Each of a hand fuel pump's two ball valves is closed by one of these screws, which also holds the valve's spring and limits the ball's lift. From the flat face on the pump's head, a sealing ring (5.2 mm hole, 7.4 mm outside, 1 mm thick) lies on top, an M5 x 0.5 thread goes 8 mm down, and a 3.5 mm ball rests with its centre at 11.5 mm; its spring, 2.5 mm outside with a 2.2 mm bore, needs a shoulder at 6 mm, and the ball should stop after 0.75 mm of lift. One screw sits in an 8 mm spot face, both see diesel at up to 2 MPa and must come out with a plain screwdriver for cleaning, and 20,000 are needed a year.

The ball's top lies 9.75 mm below the head's face, so a stem ending at 9 mm gives the 0.75 mm of lift. The stem is 2 mm in diameter and 3 mm long, and guides the spring's 2.2 mm bore. The shoulder at its root carries the spring.

The screw is turned from C360 brass bar. Its head is 7 mm wide and 2.5 mm high, which clears the 8 mm spot face, and has a slot 1.2 mm wide and 1.3 mm deep. Just under the head a plain 5 mm neck, 0.6 mm long, centres the sealing ring. A 4.3 mm relief follows, so the thread ends cleanly before the ring.

It goes in dry at 0.8 N m, so that it comes out again. That clamps the ring with about 0.8 / (0.2 x 0.005) = 800 N, while 2 MPa on the ring's hole lifts with only 42 N.

The part in OpenSCAD (millimetres):

```openscad
// Valve screw. z = 0 is the face that bears on the sealing ring; the stem carries the valve spring and ends the ball's lift.

$fn = 96;

EDGE = 0.3;
SCREW_HEAD_D = 7;
SCREW_HEAD_L = 2.5;
SCREW_ROUND = 0.4;
SLOT_W = 1.2;
SLOT_L = 1.3;
SCREW_D = 5;
SCREW_PITCH = 0.5;
SCREW_L = 7;
SCREW_RELIEF_D = 4.3;
SCREW_NECK_L = 0.6;  // the neck centres the ring
SCREW_RELIEF_END = 1.5;
STEM_D = 2;
STEM_L = 3;

eps = 0.01;

tip = -SCREW_L - STEM_L;
thread_edge = 0.7 * SCREW_PITCH;

// The sketch of a round piece, from corners [diameter, z].
module half_section(corners) {
    polygon([for (c = corners) [c[0] / 2, c[1]]]);
}

module screw() {
    // the rounded rim of the head
    rim = [for (a = [0 : 3.75 : 90])
        [SCREW_HEAD_D - 2 * SCREW_ROUND * (1 - cos(a)), SCREW_HEAD_L - SCREW_ROUND * (1 - sin(a))]];

    rotate_extrude()
        half_section(concat(
            [
                [0, tip], [STEM_D - 2 * EDGE, tip], [STEM_D, tip + EDGE], [STEM_D, -SCREW_L],
                [SCREW_D - 2 * thread_edge, -SCREW_L], [SCREW_D, -SCREW_L + thread_edge], [SCREW_D, -SCREW_RELIEF_END],
                [SCREW_RELIEF_D, -SCREW_RELIEF_END], [SCREW_RELIEF_D, -SCREW_NECK_L], [SCREW_D, -SCREW_NECK_L], [SCREW_D, 0],
                [SCREW_HEAD_D, 0]
            ],
            rim,
            [[0, SCREW_HEAD_L]]
        ));
}

module slot() {
    translate([-SCREW_HEAD_D, -SLOT_W / 2, SCREW_HEAD_L - SLOT_L])
        cube([2 * SCREW_HEAD_D, SLOT_W, SLOT_L + eps]);
}

difference() {
    screw();
    slot();
}
```
